- Threaded port for the suction or return fitting of a hydraulic oil tank.
- It sits on the outside of a 3 mm mild steel wall, over a 50 mm hole.
- Datum: the hole's centre, 40 mm above the tank's floor plate, which runs out under the port.
- Fitting: M48 x 2 thread, 16 mm long, with a 62 mm round shoulder that seals on the port's outer face.
- Load: the fitting with its pipe, under 3 kg, a hose's pull, and vibration. The oil pressure is negligible.
- No leaks, though fittings come off for service.
- Yearly need: 120.

The 3 mm wall can't hold an M48 thread, so the port is a thick ring turned from S235 bar, the same steel as the wall.

The outside is 68 mm. That leaves a 66 mm flat face inside its chamfer, so the 62 mm shoulder seals on machined metal all round. It also leaves 10 mm of steel outside the thread, and the ring covers the wall's hole by 9 mm. A larger ring would get too near the floor plate: at 68 mm there are 6 mm between them. That leaves room for the weld's bead but not for a torch, as the slot is 20 mm deep. So the port is welded to the wall all round before the wall goes on the floor plate, and below the port the wall's own seam to the plate is laid from inside the tank, before it is closed.

It is 20 mm long, so the fitting's 16 mm thread is fully held and its end stays 4 mm short of the wall. The outer edge has a 1 mm chamfer; the edge at the wall stays square for the fillet weld.

CAD program (build123d, mm):

```python
"""Large tank boss."""

from build123d import *

M48 = 48
FILLER_BOSS = 20


def outline(*corners, mode=Mode.ADD):
    """Adds a closed outline to the sketch; a corner (u, v, radius) is rounded."""
    face = Face(Wire.make_polygon([corner[:2] for corner in corners]))
    for u, v, *radius in corners:
        if radius:
            face = face.fillet_2d(radius[0], [face.vertices().sort_by_distance((u, v, 0))[0]])
    add(face, mode=mode)


def turned(*profile):
    """A piece turned about z, from its half section (radius, z)."""
    with BuildPart() as piece:
        with BuildSketch(Plane.XZ):
            outline(*profile)
        revolve(axis=Axis.Z)
    return piece.part


result = turned((M48 / 2, 0), (34, 0), (34, FILLER_BOSS - 1), (33, FILLER_BOSS), (M48 / 2, FILLER_BOSS))
```
